- Job: floor of an oven body. It closes the insulation from below and ties the outer panels together.
- Datum: middle of the body's front face, at its underside; x right, y back, z up.
- Outer panels, 1 mm thick, stand round it. Their outer faces are at x ±442.5, y 0 and y 985. The side and front panels are permanent; the rear one comes off, with two 4.2 mm tapping screws at x ±150, z 11.
- Stand below: four M6 bolts come up at x ±385.5, y 57 and 928, into weld nuts with 8 mm spigots.
- Two rails, 860 mm long, lie across it at y 126 to 151 and 711 to 736, and carry about 100 kg. Their ends lie over the stand's side beams.
- Warm and dry, under rock wool.
- 300 a year.

The load passes straight down from the rail ends into the stand's beams, so the floor mainly has to stay flat and hold the panels square. A tray of 1.5 mm stainless 304 does that, cut by laser and folded on the brake.

It measures 883 x 983 mm, the body less 1 mm of panel on every side. All four edges turn up 20 mm. The side and front panels are welded to these flanges. The rear flange has two 3.2 mm pilot holes at z 11, near its mid-height, for the tapping screws of the removable panel.

The four stand holes are 8 mm, to seat the weld nuts' spigots. With the nuts fixed inside, the bolts can be driven from below after the wool has covered them.

The model, in OpenSCAD:

```openscad
// Base.

$fn = 96;

SKIN = 1;
WALL = 1.5;
LAP = 20; // flange for welds and tapping screws
PILOT = 3.2;
NUT_HOLE = 8;
LENGTH = 885;
DEPTH = 985;
INSET = 12;
CAP_BOLT = 45;
REAR_SCREWS = [[-150, 11], [150, 11]];
EPS = 0.1;

width = LENGTH - 2 * SKIN;
depth = DEPTH - 2 * SKIN;

// Rectangle of height LAP standing on y = 0, its two lower corners rounded
module trough(width, radius) {
    hull() {
        for (side = [-1, 1])
            translate([side * (width / 2 - radius), radius])
                circle(r = radius);
        translate([-width / 2, radius])
            square([width, LAP - radius]);
    }
}

// Sheet folded up along the two edges that run in y, inside radius WALL.
module channel(width, length) {
    rotate([90, 0, 0])
        linear_extrude(height = length, center = true)
            difference() {
                trough(width, 2 * WALL);
                translate([0, WALL])
                    trough(width - 2 * WALL, WALL);
            }
}

module base() {
    difference() {
        // Where a corner has to hold air, crumbs or wool it is welded shut; it is drawn open, as it leaves the brake
        translate([0, DEPTH / 2, 0])
            union() {
                channel(width, depth - 4 * WALL);
                rotate([0, 0, 90])
                    channel(depth, width - 4 * WALL);
            }

        for (x = [-1, 1], y = [-1, 1])
            translate([
                x * (LENGTH / 2 - INSET - CAP_BOLT),
                DEPTH / 2 + y * (DEPTH / 2 - INSET - CAP_BOLT),
                -EPS
            ])
                cylinder(d = NUT_HOLE, h = WALL + 2 * EPS);

        for (p = REAR_SCREWS)
            translate([p[0], DEPTH - SKIN + EPS, p[1]])
                rotate([90, 0, 0])
                    cylinder(d = PILOT, h = WALL + 2 * EPS);
    }
}

base();
```
